This shaft carries a servo's steering torque, 0.95 N m at stall, from its last gear to the horn. Heights in mm from the lower bearing's underside:
- Potentiometer rotor, -5.7 to -1.1: D bore 2.96, flat 0.98 from the axis.
- Lower bearing 3 x 7, 0 to 3; the shaft slips in from above.
- Gear, 11.7 to 16: D bore 4.5, flat 1.95 from the axis, on the rotor flat's side.
- Upper bearing 5 x 9, 16 to 19, pressed on the shaft.
- Cover hole 6.4 across, up to 20.2.
- Horn: standard 25-tooth socket for a 5.9 mm spline, from 20.6 to its floor at 25.5. Its teeth stop 0.5 short of the floor, in a 5.35 bore. An M3 screw reaches 4.2 below that floor. At neutral, a tooth points 21.6 degrees from the flats.

The gear pushes sideways with 130 N at 13, the link with up to 490 N at 17.6, at one full lock, where it lies nearly in line with the horn's arm. Make 20,000 a year, cheaply.

Cutting 25 fine teeth on every shaft would be the dearest step, so I start from drawn brass wire that already has the spline. The seats are turned from it.

The diameters grow upward: 2.99, 3.8, 4.53 and 5.005 mm, then the 5.9 mm spline. Bearing and gear can thus both be pushed on from below, each to its own step. The 2.99 mm journal slips into its bearing, and the 5.005 mm seat is a light press. The gear's seat is knurled.

Two milled flats on one side clock the gear to the potentiometer. They lie 1.0 and 1.965 mm from the axis, and the spline is turned 21.6 degrees from them.

The gear's seat is the weakest section under torque. Taken as a 4.23 mm round, it bears 16 x 950 / (3.14 x 4.23³) = 64 MPa in shear, with 57 MPa of bending from the gear's push, which brass carries. Where the horn begins, 3 mm above the link, the link's push bends the spline with 490 x 3 = 1470 N mm. On its 5.3 mm root, bored 3 mm for the thread, that is 112 MPa, with 36 MPa in shear from the torque, which drawn brass carries too.

A plain 5.2 mm nose ends the shaft, so that the horn seats on it and not on the teeth. The M3 thread is 5 mm deep.

The part in CadQuery (millimetres):

```python
"""Output shaft, horn end up. Z = 18 is the lower bearing's underside, from which the brief measures."""

from math import cos, degrees, radians, sin
import cadquery as cq

LEAD_IN = 0.3
FLOAT = 0.05
PRESS = 0.03
OUT_GEAR_Z = 29.7
OUT_GEAR_BORE, OUT_GEAR_FLAT = 4.5, 1.95  # the gear's D bore, which goes on a knurled seat, and its flat's distance from the axis
LOW_BEARING = (3, 7, 3)
LOW_BEARING_Z = 18
TOP_BEARING = (5, 9, 3)
TOP_BEARING_Z = 34
SHAFT_Z = 13.6
SHAFT_D = 3.8
SHAFT_TOP = 43.5
SHAFT_EDGE = 0.1
JOURNAL_SLIP, JOURNAL_PRESS = 0.01, 0.005  # the shaft slips into the lower bearing (f6); the upper one is pressed on it (k5)
NOSE_D, NOSE_L = 5.2, 0.7  # the horn is screwed down on it
FLAT_ACROSS, FLAT_L = 2.5, 3.8
SPLINE_TEETH = 25
SPLINE_D = 5.9
SPLINE_ROOT_D = 5.3
SPLINE_TIP = 0.18
SPLINE_FOOT = 0.52
SHAFT_TAP, SHAFT_DRILL = 5, 6.2
M3 = 3
M3_CORE = 2.5
NEUTRAL = 1.5 * 360 / SPLINE_TEETH  # the horn's angle on the spline, from the shaft's flats: the link then clears the cover at full lock
SPLINE_Z = TOP_BEARING_Z + TOP_BEARING[2] + FLOAT
POT_FLAT = FLAT_ACROSS - LOW_BEARING[0] / 2
SHAFT_FLATS = [(POT_FLAT, SHAFT_Z, SHAFT_Z + FLAT_L), (OUT_GEAR_FLAT + PRESS / 2, OUT_GEAR_Z, TOP_BEARING_Z)]


def polar(r, angle):
    return r * cos(radians(angle)), r * sin(radians(angle))


def spline_points(turn=0):
    """Corners of the 25-tooth spline, a tooth at that angle."""
    corners = [(SPLINE_ROOT_D, -SPLINE_FOOT), (SPLINE_D, -SPLINE_TIP), (SPLINE_D, SPLINE_TIP), (SPLINE_ROOT_D, SPLINE_FOOT)]
    return [polar(d / 2, turn + 360 * k / SPLINE_TEETH + degrees(width / d))
            for k in range(SPLINE_TEETH) for d, width in corners]


def shaft_outline():
    """Radius and height of the output shaft's turned steps, each with a lead-in, from its lower end to the spline."""
    journal, shank, seat, top = (d / 2 for d in (LOW_BEARING[0] - JOURNAL_SLIP, SHAFT_D, OUT_GEAR_BORE + PRESS, TOP_BEARING[0] + JOURNAL_PRESS))
    shoulder = LOW_BEARING_Z + LOW_BEARING[2]
    return [(journal - LEAD_IN, SHAFT_Z), (journal, SHAFT_Z + LEAD_IN), (journal, shoulder),
            (shank - SHAFT_EDGE, shoulder), (shank, shoulder + SHAFT_EDGE), (shank, OUT_GEAR_Z),
            (seat, OUT_GEAR_Z + seat - shank), (seat, TOP_BEARING_Z),
            (top - SHAFT_EDGE, TOP_BEARING_Z), (top, TOP_BEARING_Z + SHAFT_EDGE), (top, SPLINE_Z)]


spline = (
    cq.Workplane("XY", origin=(0, 0, SPLINE_Z))
    .polyline(spline_points(turn=NEUTRAL)).close()
    .extrude(SHAFT_TOP - NOSE_L - SPLINE_Z)
)
shaft = (
    cq.Workplane("XZ")
    .polyline([(0, SHAFT_Z), *shaft_outline(), (0, SPLINE_Z)]).close()
    .revolve(360, (0, 0, 0), (0, 1, 0))
    .union(spline)
    .faces(">Z").workplane().circle(NOSE_D / 2).extrude(NOSE_L)
    .faces(">Z").workplane().hole(M3_CORE, SHAFT_DRILL)
    .faces(">Z").workplane().hole(M3, SHAFT_TAP)
)
# Flats for the potentiometer and for the output gear, on one side
for x, start, end in SHAFT_FLATS:
    shaft = shaft.cut(
        cq.Workplane("XY", origin=(x, 0, start))
        .box(SPLINE_D, SPLINE_D, end - start, centered=(False, True, False))
    )

result = shaft
```
